This part links a ball screw and rail inside a column to a tool plate outside it. Datum: the column's back face, y forward; z from the tool plate's middle.

- Two rail carriages, centred at z = −48 and −5, have faces at y = 22 and M3 threads 25 mm apart across, 20 mm along, 4 mm deep.
- Screw: 16 mm, at y = 41. The nut enters from below: body 32 × 28 mm, flange face at z = −92, four M4 screws on a 21 mm radius, each 30° from the x axis.
- The column is 72 mm wide inside, its front edges at y = 58. A cover 67 mm wide fills y = 66 to 70.
- Tool plate: 94 × 98 mm, back face at y = 72, M5 screws at (±41, ±43).
- The upper stop meets this part at (18, 51), z = 14.
- A switch slot, 5 mm wide at y = 30, opens from x = 25 to 33 and needs a flag between z = 0 and 14.
- Loads: 265 N from the nut; 59 N hanging at y = 150.
- 300 yearly.

Nut, carriages and tool plate must stay true to each other, so I mill all their seats into one piece of 6061.

The core is 48 mm wide and runs from the carriages' faces to y = 65. The nut's body sits in a 32 mm H7 bore from below, and the screw runs on through an 18 mm hole. The eight M3 screws for the carriages come from the front in holes sunk 16.2 mm, so a 30 mm screw reaches 3.2 mm into each carriage.

Two wings, 6 mm thick, leave the column between its edges and the cover with 1 mm on each side. Beyond the cover, pads from x = 35 outward bring the tool plate's seat to y = 72, clear of the cover by 1.5 mm at the side.

The hanging load gives 59 × 138 = 8.1 N m about the rail, or 190 N on carriages 43 mm apart. A 1.5 mm vane, milled on, works the switch.

The part in FreeCAD (millimetres):

```python
"""Z saddle. Here y runs backward, so all that lies forward of the column's back face has a negative y."""

import math
import FreeCAD as App
import Part
from FreeCAD import Vector

PITCH = {2: 0.4, 3: 0.5, 4: 0.7, 5: 0.8, 6: 1, 8: 1.25}
CLEARANCE = {2: 2.4, 3: 3.4, 4: 4.5, 5: 5.5, 6: 6.6, 8: 9}
COUNTERBORE = {2: 4.3, 3: 6.2, 4: 7.5, 5: 9.5, 6: 11, 8: 14}
LEAD_IN = 0.5
UP = Vector(0, 0, 1)
BACK = Vector(0, 1, 0)


def both(half):
    return (-half, half)


def grid(us, vs):
    return [(u, v) for u in us for v in vs]


def row(count, pitch, middle=0):
    return [middle + (k - (count - 1) / 2) * pitch for k in range(count)]


RAIL_15 = dict(top=16, along=20, across=25)
PAD_H = 2
SADDLE_Z = PAD_H + RAIL_15["top"]
VANE_T = 1.5


def block_holes(rail, across, along):
    return [(x, y) for a in across for b in along for x in row(2, rail["across"], a) for y in row(2, rail["along"], b)]


COLUMN_W = 80
COLUMN_WALL = 4
FACIA_W = 67
SCREW_Y = -41
SCREW_D = 16
BALL_NUT = dict(d=32, long=28, holes=[(21 * math.cos(math.radians(a)), 21 * math.sin(math.radians(a))) for a in (30, 150, 210, 330)])
Z_SENSOR_AT = (-30, 235)
SLIDER_W = 94
SLIDER_H = 98
SLIDER_Y = -72
SLIDER_SCREWS = grid(both(41), both(43))
NUT_BODY_W, NUT_BODY_Z, WING_Y, Z_BLOCKS = 48, (-92, 14), (-65, -59), (-48, -5)
Z_BLOCK_Y = -COLUMN_WALL - SADDLE_Z
Z_BLOCK_SINK = 16.2


def block(xs, ys, zs):
    return Part.makeBox(abs(xs[1] - xs[0]), abs(ys[1] - ys[0]), abs(zs[1] - zs[0]), Vector(min(xs), min(ys), min(zs)))


def drill(body, places, way, d, depth):
    """Holes that start at places and run along way."""
    for place in places:
        body = body.cut(Part.makeCylinder(d / 2, depth, place, way))
    return body


def cone(body, places, way, d, angle):
    for place in places:
        body = body.cut(Part.makeCone(d / 2, 0, d / 2 / math.tan(math.radians(angle / 2)), place, way))
    return body


def seat_bore(body, places, way, d, depth):
    """A bore that something fits, with a lead-in."""
    body = drill(body, places, way, d, depth)
    for place in places:
        body = body.cut(Part.makeCone(d / 2 + LEAD_IN, d / 2, LEAD_IN, place, way))
    return body


def clear(body, places, way, m, depth):
    return drill(body, places, way, CLEARANCE[m], depth)


def tap(body, places, way, m, depth):
    """A thread that runs through."""
    return drill(body, places, way, m, depth)


def blind_tap(body, places, way, m, depth, spare=3):
    """A thread whose core hole goes some pitches deeper."""
    core, bottom = m - PITCH[m], depth + spare * PITCH[m]
    body = drill(body, places, way, m, depth)
    body = drill(body, places, way, core, bottom)
    return cone(body, [place + way * bottom for place in places], way, core, 140)


def counterbore(body, places, way, m, sink, depth):
    body = drill(body, places, way, COUNTERBORE[m], sink)
    return clear(body, places, way, m, depth)


Z_BLOCK_SCREWS = [Vector(x, WING_Y[0], z) for x, z in block_holes(RAIL_15, [0], Z_BLOCKS)]
NUT_SEAT = Vector(0, SCREW_Y, NUT_BODY_Z[0])

saddle = block(both(NUT_BODY_W / 2), (WING_Y[0], Z_BLOCK_Y), NUT_BODY_Z)
saddle = saddle.fuse(block(both(SLIDER_W / 2), WING_Y, both(SLIDER_H / 2)))
for side in both(1):
    saddle = saddle.fuse(block((side * (FACIA_W / 2 + 1.5), side * SLIDER_W / 2), (SLIDER_Y, WING_Y[0]), both(SLIDER_H / 2)))
saddle = saddle.fuse(block((0, COLUMN_W / 2 - COLUMN_WALL - 7.5), row(2, VANE_T, Z_SENSOR_AT[0]), (0, NUT_BODY_Z[1])))  # vane for the home switch
saddle = saddle.removeSplitter()

saddle = seat_bore(saddle, [NUT_SEAT], UP, BALL_NUT["d"], BALL_NUT["long"] + 1)  # the ball nut's body, H7
saddle = drill(saddle, [NUT_SEAT], UP, SCREW_D + 2, NUT_BODY_Z[1] - NUT_BODY_Z[0])
saddle = blind_tap(saddle, [NUT_SEAT + Vector(x, y, 0) for x, y in BALL_NUT["holes"]], UP, 4, 12)
saddle = counterbore(saddle, Z_BLOCK_SCREWS, BACK, 3, Z_BLOCK_SINK, Z_BLOCK_Y - WING_Y[0])
saddle = tap(saddle, [Vector(x, SLIDER_Y, z) for x, z in SLIDER_SCREWS], BACK, 5, WING_Y[1] - SLIDER_Y)

result = saddle.removeSplitter()
Part.show(result)
```
